Under a small two-wheeled teaching robot, one flat piece must tie the two wheel drives to each other and to the tail castor, while pupils also pin kit pieces to its faces, ends and sides. From its centre, with x toward the tail, 4.8 mm split pins enter the drives above at (−24, ±40), (−8, ±40) and (−24, ±24), and longer ones hold the castor at (24, ±8); every pin wants a 4.85 mm hole on the kit's 8 mm grid, 7.0 mm from its face to its far shoulder, with 6.2 × 0.8 mm counterbores, in one 8 mm layer, and a folded ribbon cable fills the middle from x −19.6 to 18 and y −9 to 4. A stalled wheel twists its drive with 0.18 N m, the robot falls 0.75 m onto hard floors, and 150,000 pieces are needed a year.

The outermost pins stand 24 and 40 mm from the centre, which makes 7 × 11 grid steps. A full plate would leave no room for the ribbon, so the piece is a closed ring, 55.8 × 87.8 × 7.8 mm, one bar wide, round an opening of 40.3 × 72.3 mm. If two pins 16 mm apart take a stalled drive's twist alone, each sees 0.18 / 0.016 = 11 N.

It is injection moulded in ABS and parted in its middle plane. The opening and 16 upright holes draw with the halves; slides form the 16 crosswise holes for the pupils' pieces. Pockets 3.3 mm deep from both faces leave a 1.2 mm web and walls of about 1.1 mm round the crosswise holes, so the bars do not sink. The inner counterbores of those holes are flats 6.2 mm wide, open toward both faces, so the opening's core can leave them.

The part in CadQuery (millimetres):

```python
"""Frame."""

import math
import cadquery as cq

M = 8  # module
PLAY = 0.1  # every face stands back from the grid by this
THICK = M - 2 * PLAY
BORE = 4.85
SINK_D, SINK_H = 6.2, 0.8  # its counterbore
LEAD_IN = 0.15
GRIP = THICK - SINK_H  # from a hole's mouth to the shoulder that a pin's lips catch
RING_R, BARREL_R = 3.65, 3.5  # wall round a hole, and round a crosswise one
POCKET_W, POCKET_H = 5.4, 3.3  # coring between two holes
LIP_ROOM_T = 1
DRAFT = 0.6
SLOPE = math.tan(math.radians(DRAFT))


def turned(points):
    """A solid of revolution about z from (radius, z) points."""
    return cq.Workplane("XZ").polyline(points).close().revolve(360, (0, 0, 0), (0, 1, 0))


def mouth(narrow):
    """Half profile of a pin hole from its face inward, ending at its narrowest place."""
    wide = BORE / 2 + (narrow - SINK_H) * SLOPE
    return [(SINK_D / 2 + 0.03, 0), (SINK_D / 2 - 0.03, -SINK_H), (wide + LEAD_IN, -SINK_H), (wide, -SINK_H - LEAD_IN), (BORE / 2, -narrow)]


THROUGH_HOLE = turned([(0, 0), *mouth(THICK / 2), *[(r, -THICK - z) for r, z in mouth(THICK / 2)[-2::-1]], (0, -THICK)])
SHOULDER_HOLE = turned([(0, 0), *mouth(GRIP), (BORE / 2, -GRIP - LIP_ROOM_T / 2), (0, -GRIP - LIP_ROOM_T / 2)])  # runs 0.5 past the shoulder, into the flat at the opening where a pin's lips spread


def placed(tool, planes):
    """Copies of a tool, one on each plane."""
    return cq.Workplane("XY").newObject([tool.val().moved(cq.Location(plane)) for plane in planes])


def saddle_pocket(near=POCKET_W / 2):
    """The coring between two holes that bares the wall of a crosswise hole, which runs along y."""
    rings = cq.Workplane("XY").pushPoints([(-M, 0), (M, 0)]).circle(RING_R).extrude(POCKET_H, taper=-DRAFT)
    barrel = cq.Workplane("XZ", origin=(0, 0, THICK / 2)).circle(BARREL_R).extrude(M / 2, both=True)
    return (
        cq.Workplane("XY")
        .center(0, (POCKET_W / 2 - near) / 2)
        .rect(2 * 5.2, POCKET_W / 2 + near)
        .extrude(POCKET_H, taper=DRAFT)
        .cut(rings)
        .cut(barrel)
    )


FRAME_ENDS = [(x * M, s * 5 * M) for x in (-2, 0, 2) for s in (-1, 1)]  # crosswise holes of the short bars
FRAME_SIDES = [(s * 3 * M, y * M) for y in (-4, -2, 0, 2, 4) for s in (-1, 1)]  # and of the long bars

upright = [(x * M, y * M) for x in (-3, -1, 1, 3) for y in range(-5, 6, 2) if abs(x) == 3 or abs(y) == 5]
crosswise = [(cq.Vector(x, y, 0), cq.Vector(0, y, 0).normalized()) for x, y in FRAME_ENDS] + [(cq.Vector(x, y, 0), cq.Vector(x, 0, 0).normalized()) for x, y in FRAME_SIDES]

frame = cq.Workplane("XY").box(7 * M - 2 * PLAY, 11 * M - 2 * PLAY, THICK).edges("|Z").fillet(THICK / 2)

# the opening, drafted from both faces to the middle, with a flat at each crosswise hole
for inward in (-1, 1):
    opening = (
        cq.Workplane(cq.Plane(origin=(0, 0, -inward * THICK / 2), xDir=(1, 0, 0), normal=(0, 0, inward)))
        .rect(5 * M + 0.3, 9 * M + 0.3)
        .extrude(THICK / 2, taper=DRAFT)
        .pushPoints([(x * M, 0) for x in (-2, 0, 2)])
        .rect(SINK_D, 2 * (5 * M - THICK / 2 + SINK_H))
        .extrude(THICK / 2, taper=DRAFT)
        .pushPoints([(0, y * M) for y in (-4, -2, 0, 2, 4)])
        .rect(2 * (3 * M - THICK / 2 + SINK_H), SINK_D)
        .extrude(THICK / 2, taper=DRAFT)
    )
    frame = frame.cut(opening)

# pin holes
frame = frame.cut(placed(THROUGH_HOLE, [cq.Plane(origin=(x, y, THICK / 2)) for x, y in upright]))
frame = frame.cut(placed(SHOULDER_HOLE, [cq.Plane(origin=place + out * (THICK / 2), normal=out) for place, out in crosswise]))

# coring over and under the crosswise holes
pocket = saddle_pocket(near=2.05)
for inward in (-1, 1):
    axis = cq.Vector(0, 0, inward)
    frame = frame.cut(placed(pocket, [cq.Plane(origin=place - axis * (THICK / 2), xDir=out.cross(axis), normal=axis) for place, out in crosswise]))

result = frame
```
